- Links two levelling stages of a susceptor lift: it slides along y on a base, and a column slides along x on it.
- Origin: the base's middle slot, on its sliding face; x toward the base, z up; millimetres.
- Base: slots along y, 12.7 deep, at z 0 (6.1 wide) and ±30 (7 wide), take pins of 6 and 5 mm, 20 long. Adjusting screws and springs in the base push the 5 mm ones along y. M5 clamp screws arrive at y -18.9, z ±45.5 and y 0, z ±16.
- Column, on the +y side of y = 0: pins stand out 12.7 at x -21.8, 6 mm at z 0 and 4 mm at z ±30. M5 clamp screws at (x, z) (-28.5, 17.5), (-42.1, -43), (-21.8, -43).
- M4 thumbscrews at y 4.3, z ±45.5 push the column's edge, x -14.8. Springs, 10 x 23.2 mm, push its 4 mm pins back with 125 N. A strip, 74 x 12.7 x 3 mm, let into the web's end on M4 screws at z ±16, holds them. The bracket shifts 3 each way on the base, the column 2 away from the base and 2.5 toward it; each tilts 2° both ways.
- Stem load 150 N, cleanroom, 60 °C; 300 a year.

Two slides at right angles make this a T: a flange lies on the base, and a web carries the column. It is milled from a block of 6061, since both sliding faces and all the holes need a cutter at 300 a year, and black anodised against flaking.

The web is 12.7 mm thick because the springs lie inside it. Their 10.4 mm bores leave 1.15 mm on each side. Its middle slot is 6.1 mm wide for the 6 mm pin, which carries the weight; the outer ones are 7 mm wide, so the 4 mm pins only steer.

The flange is 9.5 mm thick in front and 11.5 mm from the web rearward. The blind M5 holes there are 10.5 mm deep with their pilots and would break out of 9.5 mm. At 11.5 mm there is still 3.3 mm to the column's edge, which a full shift brings 2.5 mm closer. A 2° tilt alone brings it 1.85 mm closer at the flange's top, 53 mm above the middle pin, so at full tilt the column can shift only 1 mm toward the base. The pins for the base are pressed into holes reamed 0.02 mm under size.

CAD program (OpenSCAD, mm):

```openscad
// Tilt bracket. The brief's origin lies at [-12.7, 28.7, 63.5] here; the axes run the same way.

$fn = 96;

PITCH = [[4, 0.7], [5, 0.8]];
PRESS = 0.02;  // holes for dowels are reamed this much under
AXIS_X = -34.5;
PLATE = 12.7;
PIVOT_Z = 63.5;
PIN_SPAN = 30;
CLAMP_NEAR = 16;
CLAMP_FAR = 45.5;
PIN_Z = [PIVOT_Z - PIN_SPAN, PIVOT_Z + PIN_SPAN];
NEAR_Z = [PIVOT_Z - CLAMP_NEAR, PIVOT_Z + CLAMP_NEAR];
FAR_Z = [PIVOT_Z - CLAMP_FAR, PIVOT_Z + CLAMP_FAR];
PIVOT_D = 6;
BASE_PIN_D = 5;
WEB_PIN_D = 4;
PIN_L = 20;
SLOT_L = 12;
SLOT_W = 7;
PIVOT_SLOT_W = 6.1;
CLAMP_SLOT_W = 6.6;
STRIP_T = 3;
STRIP_L = 74;
SPRING_BORE = 10.4;
KNOB_Y = 33;
FLANGE_Y = [4, 40];
FLANGE_T = 9.5;
FLANGE_REAR_T = 11.5;
BOTTOM_Z = 13.5;
FLANGE_TOP = 116.5;
WEB_TOP = 106;
WEB_Y = 16;
WEB_MID = WEB_Y + PLATE / 2;
COLUMN_Y = WEB_Y + PLATE;
SPRING_L = COLUMN_Y - BASE_PIN_D / 2 - STRIP_T;
WEB_END = AXIS_X - WEB_PIN_D / 2 - SPRING_L - STRIP_T;
BASE_CLAMPS = concat([for (z = FAR_Z) [9.8, z]], [for (z = NEAR_Z) [COLUMN_Y, z]]);
WEB_CLAMPS = [[-41.2, 81], [-54.8, 20.5], [AXIS_X, 20.5]];

PX = 1;
NX = -1;
eps = 0.01;

module block(xs, ys, zs) {
    translate([xs[0], ys[0], zs[0]])
        cube([xs[1] - xs[0], ys[1] - ys[0], zs[1] - zs[0]]);
}

// A hole along x, from its mouth towards PX or NX.
module bore(mouth, way, d, depth) {
    translate(mouth)
        rotate([0, 90 * way, 0])
            translate([0, 0, -eps])
                cylinder(d = d, h = depth + eps);
}

// A thread, and its pilot hole 2.5 pitches deeper.
module blind_tap(mouth, way, d, depth) {
    pitch = lookup(d, PITCH);
    bore(mouth, way, d, depth);
    bore(mouth, way, d - pitch, depth + 2.5 * pitch);
}

// A slot through the web, long in x.
module web_slot(x, z, length, width) {
    translate([x, WEB_Y - eps, z])
        rotate([-90, 0, 0])
            linear_extrude(PLATE + 2 * eps)
                hull()
                    for (side = [-1, 1])
                        translate([side * (length - width) / 2, 0])
                            circle(d = width);
}

difference() {
    union() {
        block([-PLATE - FLANGE_T, -PLATE], FLANGE_Y, [BOTTOM_Z, FLANGE_TOP]);
        block([-PLATE - FLANGE_REAR_T, -PLATE], [WEB_Y, FLANGE_Y[1]], [BOTTOM_Z, FLANGE_TOP]);
        block([WEB_END, -PLATE], [WEB_Y, COLUMN_Y], [BOTTOM_Z, WEB_TOP]);
    }

    web_slot(AXIS_X + 0.8, PIVOT_Z, SLOT_L, PIVOT_SLOT_W);
    for (z = PIN_Z)
        web_slot(AXIS_X + 1.5, z, SLOT_L, SLOT_W);
    for (p = WEB_CLAMPS)
        web_slot(p[0], p[1], SLOT_L - 1, CLAMP_SLOT_W);

    block([WEB_END - eps, WEB_END + STRIP_T], [WEB_Y - eps, COLUMN_Y + eps],
          [PIVOT_Z - STRIP_L / 2 - 0.2, PIVOT_Z + STRIP_L / 2 + 0.2]);
    for (z = PIN_Z)
        bore([WEB_END, WEB_MID, z], PX, SPRING_BORE, AXIS_X + 1 - WEB_END);
    for (z = NEAR_Z)
        blind_tap([WEB_END + STRIP_T, WEB_MID, z], PX, 4, 9);

    for (p = BASE_CLAMPS)
        if (p[0] < WEB_Y)
            bore([-PLATE, p[0], p[1]], NX, 5, FLANGE_T + eps);
        else
            blind_tap([-PLATE, p[0], p[1]], NX, 5, 8.5);
    for (z = FAR_Z)
        bore([-PLATE, KNOB_Y, z], NX, 4, FLANGE_REAR_T + eps);

    for (row = [[PIVOT_D, [PIVOT_Z]], [BASE_PIN_D, PIN_Z]])
        for (z = row[1]) {
            bore([-PLATE, COLUMN_Y, z], NX, row[0] - PRESS, PIN_L - PLATE + 0.5);
            bore([-PLATE, COLUMN_Y, z], NX, row[0] - 0.2, PIN_L - PLATE + 1.5);
        }
}
```
